Cover the control box of a mains fan unit. The box is open at the top, 116 mm long and 56 mm wide, with 4 mm corner radii. Datum: the middle of its rim. Two bosses with 2.3 mm pilot holes end level with the rim at x = ±53.5, y = 0.

The power cord's two cores, 2 mm thick, come down from above at x = 7.5 and 15, y = 18, and bend round into screw terminals inside the box. They are connected before the box is closed and can't be unplugged, so the piece has to go on with them in place. All other leads enter through one side wall of the box.

There is no load beyond handling. The box holds live parts, so the material must not feed a flame. The closed metal casing around the box guards against touch, and the unit is unplugged for service. Yearly need: 8,000.

The cores are fixed before this piece goes on, so a closed hole won't do: they would have to be threaded through it first. I use a slot that is open at the long edge. It is 14 mm wide and 13 mm deep, so the lid slides in round the cores and leaves just over 2 mm beside each.

The slot is wide enough for a fingertip. That is acceptable only because the casing is the guard and the plug is pulled for service.

The rest is a flat plate, 2 mm thick, with the box's outline and 4 mm corners. Two 3.2 mm holes take 2.9 mm tapping screws into the bosses. The material is flame-retardant ABS. It is injection moulded and gated at one short end. With no ribs or rim, the mould is simple.

CAD program (OpenSCAD, mm):

```openscad
// Box lid.

$fn = 96;

WALL = 2;
CLEAR = 3.2;  // hole for 2.9 mm ISO 1478 tapping screws
BOX_SIZE = [116, 56];
NOTCH = [14, 6];
LID_SCREWS = [[-53.5, 0], [53.5, 0]];
TERMINAL_Y = 18;
MAINS_X = 7.5;
BLOCK_PITCH = 7.5;  // the cord's screw terminals

length = BOX_SIZE[0];
width = BOX_SIZE[1];

module rounded_rect(size, r) {
    offset(r) offset(delta = -r) square(size, center = true);
}

// goes round the cord's cores once they are connected
module notch() {
    translate([MAINS_X + BLOCK_PITCH / 2, width / 2])
        rounded_rect([NOTCH[0], width - 2 * TERMINAL_Y + 6], 2);
}

module lid() {
    linear_extrude(WALL)
        difference() {
            rounded_rect([length, width], 4);
            notch();
            for (p = LID_SCREWS)
                translate(p) circle(d = CLEAR);
        }
}

lid();
```
